Three fingers of a therapy glove each need a soft piece that keeps the air drive down on the finger's first bone; that makes 90,000 a year.

The drive is a bellows on a cloth strip, 16.5 mm wide, along the back of the finger. Datum: the strip's underside, below the middle of a stiff saddle. Right there two panels of the strip butt together in a cross seam, and your piece can be caught in it. The finger is about 56 mm round at this point. A 1 mm cord runs along each side and should be kept from wandering.

The bellows thrusts with up to 15 N. In a fist the strip is drawn taut and takes this thrust. In a fist it turns by 50° at this saddle, so it tries to lift off with 2 × 15 × sin 25° = 13 N if nothing else helps. The finger must still bend freely at the joints in front and behind.

The loop need not hold the 13 N alone. In a fist the taut strip pulls with the same 15 N round the same 50°, so it presses the drive down with 2 × 15 × sin 25° = 13 N. Little is left for the loop, so the choice comes down to comfort. A narrow band of 1 mm stretch knit holds the drive down and gives when the finger swells or bends. It is die cut and open at both ends.

It is only 10 mm long, so that it stays on the bone and out of the creases of the joints. Inside it measures 17 x 9 mm, with 5 mm bends under the finger. Its unstretched girth, closed by the strip, is about 47 mm against the finger's 56, so it is always under light tension and holds the cords against the sides.

Both ends turn in under the strip by 6 mm. The cross seam between the panels catches them, so the loop needs no seam of its own on the skin.

If both sides had to carry the whole lift, the stress would be 13 / (2 × 10 × 1) = 0.65 MPa. That would not tear the knit, but it would stretch it by half or more and let the drive rise by several millimetres. So the loop relies on the taut strip.

CAD program (CadQuery, mm):

```python
"""Finger loop. Stretch knit that keeps the bellows down on a finger's first bone, and the cords at its sides; its ends are caught in the seam of two panels.
The origin is under the middle of the loop's floor, 11 mm below the strip's underside; x runs along the finger, z up toward the strip"""

import cadquery as cq

POCKET_T = 1
POCKETS = {"finger": (17, 9, 4, 16), "little": (16.5, 7.5, 3, 8), "thumb": (21, 9.5, 4, 12)}
POCKET_R = 5
SEAM = 6
FINGER_LOOP_L = 10


def sleeve(wide, deep, start, end):
    """A floor under the finger, whose walls rise to the strip and turn in under it as seam allowances."""
    flat = wide / 2 - POCKET_R
    inside, outside = wide / 2, wide / 2 + POCKET_T
    bend = inside - POCKET_T
    top = deep + 2 * POCKET_T
    half = (
        cq.Workplane("YZ", origin=(start, 0, 0))
        .moveTo(0, 0)
        .lineTo(flat, 0)
        .tangentArcPoint((outside, POCKET_R + POCKET_T), relative=False)
        .lineTo(outside, deep)
        .tangentArcPoint((bend, top), relative=False)
        .lineTo(bend - SEAM, top)
        .lineTo(bend - SEAM, top - POCKET_T)
        .lineTo(bend, top - POCKET_T)
        .tangentArcPoint((inside, deep), relative=False)
        .lineTo(inside, POCKET_R + POCKET_T)
        .tangentArcPoint((flat, POCKET_T), relative=False)
        .lineTo(0, POCKET_T)
        .close()
        .extrude(end - start)
    )
    return half.mirror("XZ", union=True)


kind = "finger"
wide, deep = POCKETS[kind][:2]

result = sleeve(wide, deep, -FINGER_LOOP_L / 2, FINGER_LOOP_L / 2)
```
